A toy's head holds a ball that turns about its upright axis to show four faces. Design the half with the smiling and the winking face, 45 degrees either side of its middle. Datum: ball centre, z up; the joint is y = 0.

- Surrounding hood: inside radius 41.1 at its window. Its top bearing is a 5.5 hole from z = 37.6 to 39.4.
- Neck: a 13.4 bore with its top face at z = -38.9, which carries the ball.
- Coupling hub, shut between the halves: foot 7.4 square and 1.6 thick, its underside at z = -45, flats square to the faces. Above it, the hub needs radius 3.9 up to z = -32.4.
- A pointed 2.5 mm square shaft comes up blind from below and must find the hub.
- Other half: a rebate out to radius 38.75, 1.3 deep, for |z| up to 31.1. The halves never need to come apart.

A child may twist the face; the hub slips at about 12 mN m. Keep it light. 120,000 a year.

I make the ball 39.5 mm in radius with 1.5 mm walls, in ABS, which bonds well. Eyes, brows, nose and mouth stand 0.6 mm proud, and still clear the window by 1 mm. They are raised along the mould's pull, not square to the surface, so two faces 90 degrees apart come out of one straight-pull injection mould.

A 13 mm trunnion turns in the neck, and the shoulder above it carries the drum. At the top, a 5 mm stub runs in the hood.

The hub's square pocket is turned 45 degrees to the joint, so the hub fits only with its flats square to the faces. It passes the twisting torque without a fastener. Below it, a funnel narrows from 10.2 to 5.7 mm and leads the shaft in.

A lip 0.7 mm thick and 1.2 mm high enters the other half's rebate, which aligns the skins while the bond sets.

CAD program (build123d, mm):

```python
"""Face drum lip half."""

from math import cos, dist, radians, sin, sqrt
from build123d import *

DRAFT = 0.6
LIP_H = 1.2
HEAD_WALL = 1.5
NECK_R = 8.5
NECK_Z = (120.4, 124.3, 126.1)
HEAD_Z = 165
DRUM_R = 39.5
TRUNNION_R = 6.5
TRUNNION_Z = -48
TOP_STUB_R = 2.5
HUB_W, HUB_T, HUB_Z, HUB_R, HUB_BORE = 7.4, 1.6, -45, 3.9, 3.7  # the square foot of the click hub, and the neck over it
RELIEF = 0.6
SMILING = [(-12, 5, 4.5, 6.5, 0), (12, 5, 4.5, 6.5, 0), (-12, 16.5, 4.5, 0.9, -1.6), (12, 16.5, 4.5, 0.9, -1.6), (0, -15, 9, 2, 4.5)]
WINKING = [(-12, 5, 4.5, 6.5, 0), (12, 6, 5.5, 1.2, -3), (-12, 16.5, 4.5, 0.9, -1.6), (12, 13.5, 4.5, 0.9, -1.6), (0, -15, 7.5, 4, 3.5)]
NOSE = (0, -4, 2.4, 1.8, 0)
CUT = Mode.SUBTRACT
FRONT = Plane.XZ  # heights on this plane run toward the front


def plan(*boxes, r=0):
    """A sketch of rectangles, each x0, x1, y0, y1."""
    with BuildSketch() as sketch:
        for x0, x1, y0, y1 in boxes:
            with Locations(((x0 + x1) / 2, (y0 + y1) / 2)):
                RectangleRounded(abs(x1 - x0), abs(y1 - y0), r) if r else Rectangle(abs(x1 - x0), abs(y1 - y0))
    return sketch.sketch


def outline(*points):
    """A sketch inside a chain of points; a list of two points is an arc through the first to the second."""
    edges, last = [], points[0]
    for step in (*points[1:], points[0]):
        if isinstance(step, list):
            edges.append(Edge.make_three_point_arc(last, *step))
        elif dist(step, last) > 1e-6:
            edges.append(Edge.make_line(last, step))
        last = step[1] if isinstance(step, list) else step
    with BuildSketch() as sketch:
        add(Face(Wire(edges)))
    return sketch.sketch


def rise(sketch, z0, z1, draft=DRAFT, mode=Mode.ADD, on=Plane.XY):
    """Extrudes a sketch from height z0 to z1, up or down, narrowing by the draft."""
    solids = extrude(sketch, abs(z1 - z0), taper=draft, mode=Mode.PRIVATE).solids()
    add([on.location * Pos(0, 0, z0) * (s if z1 > z0 else s.mirror(Plane.XY)) for s in solids], mode=mode)


def turned(*points, mode=Mode.ADD, on=Plane.XY):
    """Revolves an outline of radii and heights about the plane's normal."""
    add(on.location * revolve(Plane.XZ * outline(*points), Axis.Z, mode=Mode.PRIVATE), mode=mode)


def polar(r, angle):
    return r * cos(radians(angle)), r * sin(radians(angle))


def around(centre, width):
    return centre - width / 2, centre + width / 2


def keep_half(way):
    split(bisect_by=FRONT, keep=Keep.TOP if way > 0 else Keep.BOTTOM)


def features(ovals, turn):
    """Prisms along the mould's pull through bent ovals on the face that looks that far aside."""
    with BuildPart() as part:
        for u0, v0, a, b, bend in ovals:
            flat = [(u0 + a * c, v0 + b * s + bend * c**2) for c, s in (polar(1, 30 * k) for k in range(12))]
            with BuildSketch(FRONT.offset(5)):
                with BuildLine():
                    Spline([(u * cos(radians(turn)) + sqrt(DRUM_R**2 - u**2 - v**2) * sin(radians(turn)), v) for u, v in flat], periodic=True)
                make_face()
            extrude(amount=DRUM_R)
    return part.part


def hub_foot(grow=0):
    """Square, so that it goes into the drum only with its flats square to the faces."""
    return plan((*around(0, HUB_W + 2 * grow), *around(0, HUB_W + 2 * grow)), r=0.8)


def drum_body(inset=0):
    """The ball with its two trunnions, or the room in it."""
    r, shoulder = DRUM_R - inset, NECK_Z[2] - HEAD_Z + 0.1
    ball = [polar(r, -65), [(r, 0), polar(r, 65)]]
    with BuildPart() as part:
        if inset:
            mouth, throat, neck = TRUNNION_R - 1.4, HUB_BORE / 2 + 1, HUB_R + 0.5  # a funnel leads the shaft in
            turned((0, TRUNNION_Z - 1), (mouth, TRUNNION_Z - 1), (mouth, TRUNNION_Z), (throat, HUB_Z - 0.6), (throat, HUB_Z + HUB_T), (neck, HUB_Z + HUB_T), (neck, shoulder + inset), (8.3, shoulder + inset + 0.1), *ball, (0, 37.1 - inset))
            rise(Rot(0, 0, 45) * hub_foot(0.02), HUB_Z, HUB_Z + HUB_T, 0)
        else:
            turned((0, TRUNNION_Z), (TRUNNION_R - 0.5, TRUNNION_Z), (TRUNNION_R, TRUNNION_Z + 0.5), (TRUNNION_R, shoulder), (NECK_R, shoulder), *ball, (TOP_STUB_R, 37), (TOP_STUB_R, 39.6), (TOP_STUB_R - 0.5, 40.1), (0, 40.1))
    return part.part


left = SMILING
right = WINKING
lipped = True

with BuildPart() as half:
    add(drum_body())
    with BuildPart():
        add([features([*left, NOSE], -45), features([*right, NOSE], 45)])
        Sphere(DRUM_R + RELIEF, rotation=(0, 0, 90), mode=Mode.INTERSECT)
    add(drum_body(HEAD_WALL), mode=CUT)
    keep_half(1)
    with BuildSketch() as lip:
        Circle(DRUM_R - HEAD_WALL / 2 - (0.05 if lipped else 0))
        Circle(DRUM_R - HEAD_WALL - (0 if lipped else 0.5), mode=CUT)
        Rectangle(2 * DRUM_R, 62 if lipped else 62.2, mode=Mode.INTERSECT)
    rise(lip.sketch, 0, -LIP_H, 0, on=FRONT) if lipped else rise(lip.sketch, 0, LIP_H + 0.1, 0, CUT, FRONT)

result = half.part
```
